Hold a controller box upright at the back of a small robot arm's base. The box has its own foot on the desk, so this part keeps it from tipping and fixes its place.

Take the datum at the top of the base deck, on its centre line, in the plane of the box's front face. Left and right are seen from the front of the machine.

- Deck: M3 threads at 23 mm left and right, 8.6 mm in front of the box. The deck ends 2.6 mm short of the box.
- Box: M3 threaded inserts on the centre line and 18.9 mm to the left, both 14.3 mm above the deck.
- Pupils press plugs into the back of the box: allow 20 N toward the arm, 68 mm above the deck.
- The arm's mounting begins 29 mm in front of the box.
- The box comes off for repair with a screwdriver.

Indoor use, 1,000 a year.

The two screw planes are square to each other, so one bend in 2 mm 5052 sheet joins them. The blank is laser-cut, and the angle is anodised after bending.

The shelf is 55 mm wide to take the deck screws, which are 46 mm apart. It is 14 mm deep, well clear of the arm's mounting. The upright leg is only 33 mm wide and sits to one side, because both box screws lie there. It stands 21 mm high, which leaves 6.7 mm above the screw centres.

A 20 N push at 68 mm puts 1,360 N mm into the bend. Over a section 33 mm wide and 2 mm thick that is 1360 / (33 x 2² / 6), about 62 MPa, roughly a third of the sheet's yield. The box's own foot does not lower it: the foot stands wholly behind the box's front face, and a push toward the arm tends to lift it off the desk.

All four holes are 3.4 mm, which gives M3 screws a little room to line up.

CAD program (FreeCAD, mm):

```python
"""Stand angle."""

import math

import FreeCAD as App
import Part
from FreeCAD import Vector

M3_FREE = 3.4
SHEET = 2
BEND_R = 2
CORNER_R = 2
PITCH = 6.3
BLOCK_T = 6.2
DRAFT = 1


def span(holes):
    """The height of a peg block with so many rows of holes; the box's foot is built of such blocks."""
    return (holes + 0.5) * PITCH


DECK = 16
ANGLE_W = 55
ANGLE_L = 14
ANGLE_H = 21
ANGLE_LEG_W = 33
ANGLE_BACK = 156.6
ANGLE_SCREW_X = 23
ANGLE_SCREW_Y = 148
ANGLE_SCREWS = [(-ANGLE_SCREW_X, ANGLE_SCREW_Y), (ANGLE_SCREW_X, ANGLE_SCREW_Y)]
BOX_H = 80
BOX_D = 21.5
RIM_HOLE_Z = 12
STAND_COLS = (0, 3)
STAND_ROW = -4
STAND_SCREWS = [(i * PITCH, STAND_ROW * PITCH) for i in STAND_COLS]
BOX_Z = BLOCK_T + span(1) + BOX_H / 2 - (BOX_D - RIM_HOLE_Z - BLOCK_T / 2) * math.tan(math.radians(DRAFT))


def folded(x, height):
    """The section at x of a leg that stands on 0 with its outer face at y = 0, down to the end of its bend."""
    bend = BEND_R + SHEET
    outer = bend - bend * math.sqrt(0.5)
    inner = bend - BEND_R * math.sqrt(0.5)
    a, b = Vector(x, 0, height), Vector(x, 0, bend)
    c, d = Vector(x, bend, 0), Vector(x, bend, SHEET)
    e, f = Vector(x, SHEET, bend), Vector(x, SHEET, height)
    edges = [
        Part.LineSegment(a, b).toShape(),
        Part.Arc(b, Vector(x, outer, outer), c).toShape(),
        Part.LineSegment(c, d).toShape(),
        Part.Arc(d, Vector(x, inner, inner), e).toShape(),
        Part.LineSegment(e, f).toShape(),
        Part.LineSegment(f, a).toShape(),
    ]
    return Part.Face(Part.Wire(edges))


# Lies on the deck and holds the controller upright by its face
bend, leg_x = BEND_R + SHEET, (ANGLE_W - ANGLE_LEG_W) / 2

leg = folded(leg_x - ANGLE_LEG_W / 2, ANGLE_H).extrude(Vector(ANGLE_LEG_W, 0, 0))
corners = [e for e in leg.Edges if e.CenterOfMass.z > ANGLE_H - 0.01 and e.Length < SHEET + 0.01]
leg = leg.makeFillet(CORNER_R, corners)

shelf = Part.makeBox(ANGLE_W, ANGLE_L - bend, SHEET, Vector(-ANGLE_W / 2, bend, 0))
# All upright edges but the one where the shelf runs on into the leg's side
corners = [
    e for e in shelf.Edges
    if e.BoundBox.ZLength > SHEET / 2 and e.Length < SHEET + 0.01
    and (e.CenterOfMass.x < 0 or e.CenterOfMass.y > ANGLE_L - 0.01)
]
shelf = shelf.makeFillet(CORNER_R, corners)

holes = [
    Part.makeCylinder(M3_FREE / 2, bend, Vector(x, 0, BOX_Z + y - DECK), Vector(0, 1, 0))
    for x, y in STAND_SCREWS
]
holes += [
    Part.makeCylinder(M3_FREE / 2, SHEET, Vector(x, ANGLE_BACK - y, 0))
    for x, y in ANGLE_SCREWS
]
angle = leg.fuse(shelf).cut(holes).removeSplitter()

result = angle
Part.show(result)
```
